Under each motor of the spraying drone hangs a stalk with the spray gear, less than 500 g in all. It hangs from a flexible plastic boot so that it can give when it brushes the crop. The boot's flange has to be held up against the motor mount without tearing at its screws.

The flange is round, just under 50 mm across and 6 mm thick, and a 31 mm neck goes down from its middle. Two M4 button-head screws come up from below, 18.5 mm out along one axis and 7.5 mm along the other, diagonally opposite each other. The mount's underside is a strip only 30 mm wide, which runs along the axis of the 18.5 mm, so the flange stands out 10 mm past it on either side. Each screw runs in a metal sleeve, 6 mm outside and 5.4 mm long, that stands in the flange.

Spray and rinse water drip over everything here. 1,200 a year.

Two screw heads alone would dig into soft plastic and leave most of the flange loose, so I spread their force with a flat steel ring.

It is 49.4 mm outside, so it doesn't stand proud of the flange, and 31.6 mm inside, which clears the neck by 0.3 mm all round. The ring stops on the two 5.4 mm sleeves. That squeezes the 6 mm flange by a tenth at the screws: enough to grip, and the same every time however hard the screws are driven.

Halfway between the screws the flange stands out past the mount, so there the ring has nothing to squeeze it against and only carries its edge. Under the mount it has to spread the force of just two screws, and it is 1.5 mm thick and 8.9 mm wide for that. It still bends a little, so the squeeze grows less away from the screws. The 4.5 mm holes leave 1.9 mm of steel on the inner side and 2.5 mm on the outer.

A flat shape like this is laser-cut and tumbled. Stainless 304 needs no coating in the spray.

CAD program (OpenSCAD, mm):

```openscad
// Boot ring.

$fn = 96;

STALK_SOCKET_D = 31;
BOOT_D = 50;
BOOT_SCREWS = [[18.5, 7.5], [-18.5, -7.5]];
BOOT_RING = 1.5;
CLEAR_M4 = 4.5;
eps = 0.01;

difference() {
    cylinder(d = BOOT_D - 0.6, h = BOOT_RING);
    translate([0, 0, -eps])
        cylinder(d = STALK_SOCKET_D + 0.6, h = BOOT_RING + 2 * eps);
    for (p = BOOT_SCREWS)
        translate([p[0], p[1], -eps])
            cylinder(d = CLEAR_M4, h = BOOT_RING + 2 * eps);
}
```
